This arm of a ceiling-hung picking robot turns on a gear reducer and swings two rods. Measure from the shoulder axis and the reducer's output face.

- Reducer: face 70 mm across, spigot 28 × 8 long, six M8 threads on a 50 circle starting 30° off the arm's line. A 6 mm hole, 8 deep, lies on that circle directly behind the axis. No press force may pass through the reducer's bearings.
- Rods: two M8 ball studs on one line, 400 out, threads 15 long, seats 38 apart, the first level with the reducer's face.
- Two springs, 13.5 thick, run from rod to rod past the arm's tip, parallel to the studs' line: 25 from it along the rods and 18 to each side of them. They must clear the arm until all three arms meet their upper buffers, where the rods fold to 24.6° from the arm's line.
- A 6 mm pin, 54 out, sets the arm level.
- Fixed buffers, 34 across, reach 22 from the face: one at radius 80, 86° above outward level, met with the arm 36.5° up; one at radius 68, 178°, met at 84° down.
- Peak torque 340 N m, both ways; every gram is accelerated at each pick.
- 600 a year.

The arm has to be stiff and light between a 70 mm face and two studs. I mill it from 6061-T6, 38 mm wide as the stud seats require, and 72 mm deep at the root, where the moment is largest.

Triangular pockets from the side away from the reducer leave 4 mm chords, 4 mm ribs and a 3 mm web. Near the root the chords are 60 mm apart and carry 282 N m: 282,000 / 60 / (4 × 38) = 31 MPa, low for this alloy. Pocket corners of 4.5 mm radius let a stout cutter reach 35 mm down. The screw recesses are cut from the same side.

The dowel hole is 0.03 mm under size and 9 mm deep, so the pin is pressed into the bare arm, and the arm's own screws then draw it into the reducer. A 20 mm wide lug under the root meets the lower buffer; the arm's top edge meets the upper one. The underside rises toward the tip to let the rods' springs pass, with only 0.2 mm to spare when all arms touch their upper buffers. One M8 thread runs right through for both studs.

The part in build123d (millimetres):

```python
"""Upper arm: x runs out along it from the shoulder axis, y up, and z across from the middle of its width; the reducer's face lies at z = -19."""

import math
from functools import cache
from build123d import *

SIDES = (-1, 1)
ARM_LENGTH = 400
CLEARANCE = {3: 3.4, 4: 4.5, 5: 5.5, 6: 6.6, 8: 9, 10: 11, 12: 14}
LEAD_IN = 0.5
PRESS = 0.03  # a seat that grips an m6 pin is reamed so much under size
ZERO_R, ZERO_D = 54, 6  # a pin through arm and bracket sets the arm level
ARM_W = 38
ARM_ROOT_R = 36
ARM_TOP_ARC = ((-5, 35.6), (200, 50), (411, 22))
ARM_UNDER_ARC = ((9, -34.8), (180, 3), (390, 12))
ARM_TIP_R, ARM_BLEND = 10, 8.5
ARM_LUG = (58, -75, 20)  # stop lug: radius to the centre of its round end, angle, width
ARM_CHORD, ARM_RIB, ARM_WEB, ARM_POCKET_R = 4, 4, 3, 4.5
TRUSS_START, TRUSS_NODES = 68, (62, 98, 133, 167, 200, 232, 263, 293, 322, 350, 378)
ARM_SCREW_CIRCLE, ARM_SCREW_SINK = 50, (14.5, 10)
ARM_PILOT_D, ARM_DOWEL = 28, (6, 16)
ARM_DOWEL_DEPTH = 9  # pressed so far into the arm, it stays clear of the floor of the reducer's hole


def polar(radius, angle):
    return radius * math.cos(math.radians(angle)), radius * math.sin(math.radians(angle))


def swung(point, angle):
    """A point of the plan, turned about the middle."""
    v = Vector(*point).rotate(Axis.Z, angle)
    return v.X, v.Y


def bolt_circle(d, count, start=0, z=0):
    return [(*polar(d / 2, start + 360 / count * k), z) for k in range(count)]


def half_section(*points):
    """The (radius, z) outline of a turned piece."""
    with BuildSketch(Plane.XZ) as section:
        Polygon(*points, align=None)
    return section.sketch


def corners_near(sketch, *points):
    return [sketch.vertices().sort_by_distance(p)[0] for p in points]


@cache
def seat(d, depth, lead_in=LEAD_IN):
    """A fitted bore with its lead-in, going down from the origin."""
    with BuildPart() as hole:
        revolve(half_section((0, 0), (d / 2 + lead_in, 0), (d / 2, -lead_in), (d / 2, -depth), (0, -depth)), Axis.Z)
    return hole.part


@cache
def arm_outline():
    reach, angle, width = ARM_LUG
    nose, throat = ARM_TOP_ARC[2], ARM_UNDER_ARC[2]
    chin, heel = (nose[0], -ARM_TIP_R), (throat[0], -ARM_TIP_R)
    with BuildSketch() as outline:
        with BuildLine():
            ThreePointArc(*ARM_TOP_ARC)
            Polyline(nose, chin, heel, throat)
            ThreePointArc(*ARM_UNDER_ARC)
            ThreePointArc(ARM_UNDER_ARC[0], (-ARM_ROOT_R, 0), ARM_TOP_ARC[0])
        make_face()
        fillet(corners_near(outline, nose, chin, heel, throat), ARM_BLEND)
        SlotCenterPoint(polar(reach / 2, angle), polar(reach, angle), width)
        fillet(corners_near(outline, *[swung((ARM_ROOT_R, s * width / 2), angle) for s in SIDES]), ARM_BLEND)
    return outline.sketch


@cache
def truss_pockets():
    """Triangular pockets between the chords and the zigzag of ribs."""
    top, under = Edge.make_three_point_arc(*ARM_TOP_ARC), Edge.make_three_point_arc(*ARM_UNDER_ARC)
    node = lambda k: (under, top)[k % 2].find_intersection_points(Axis((TRUSS_NODES[k], -100, 0), (0, 1, 0)))[0]
    nodes = [node(k) for k in range(len(TRUSS_NODES))]
    with BuildSketch() as cores:
        with Locations((TRUSS_START, 0)):
            Rectangle(TRUSS_NODES[-1] - TRUSS_START, ARM_LENGTH, align=(Align.MIN, Align.CENTER))
        with Locations(top.arc_center):
            Circle(top.radius - ARM_CHORD - ARM_POCKET_R, mode=Mode.INTERSECT)
        with Locations(under.arc_center):
            Circle(under.radius + ARM_CHORD + ARM_POCKET_R, mode=Mode.SUBTRACT)
        for a, b in zip(nodes, nodes[1:]):
            SlotCenterPoint((a + b) / 2, b, ARM_RIB + 2 * ARM_POCKET_R, mode=Mode.SUBTRACT)
    with BuildSketch() as pockets:
        for core in cores.faces():
            add(Face(core.outer_wire().offset_2d(ARM_POCKET_R)))
    return pockets.sketch


ARM_DOWEL_AT = polar(ARM_SCREW_CIRCLE / 2, 180)

with BuildPart() as arm:
    extrude(arm_outline(), ARM_W / 2, both=True)
    with BuildSketch(Plane.XY.offset(ARM_WEB - ARM_W / 2)):
        add(truss_pockets())
    extrude(amount=ARM_W, mode=Mode.SUBTRACT)
    with Locations(*bolt_circle(ARM_SCREW_CIRCLE, 6, 30, ARM_W / 2)):
        CounterBoreHole(CLEARANCE[8] / 2, ARM_SCREW_SINK[0] / 2, ARM_SCREW_SINK[1])
    with Locations((ARM_LENGTH, 0)):
        Hole(8 / 2)
    for at, d, depth in (((0, 0), ARM_PILOT_D, ARM_W), (ARM_DOWEL_AT, ARM_DOWEL[0] - PRESS, ARM_DOWEL_DEPTH), ((ZERO_R, 0), ZERO_D, ARM_W)):
        with Locations(Pos(*at, -ARM_W / 2) * Rot(180, 0, 0)):
            add(seat(d, depth), mode=Mode.SUBTRACT)

result = arm.part
```
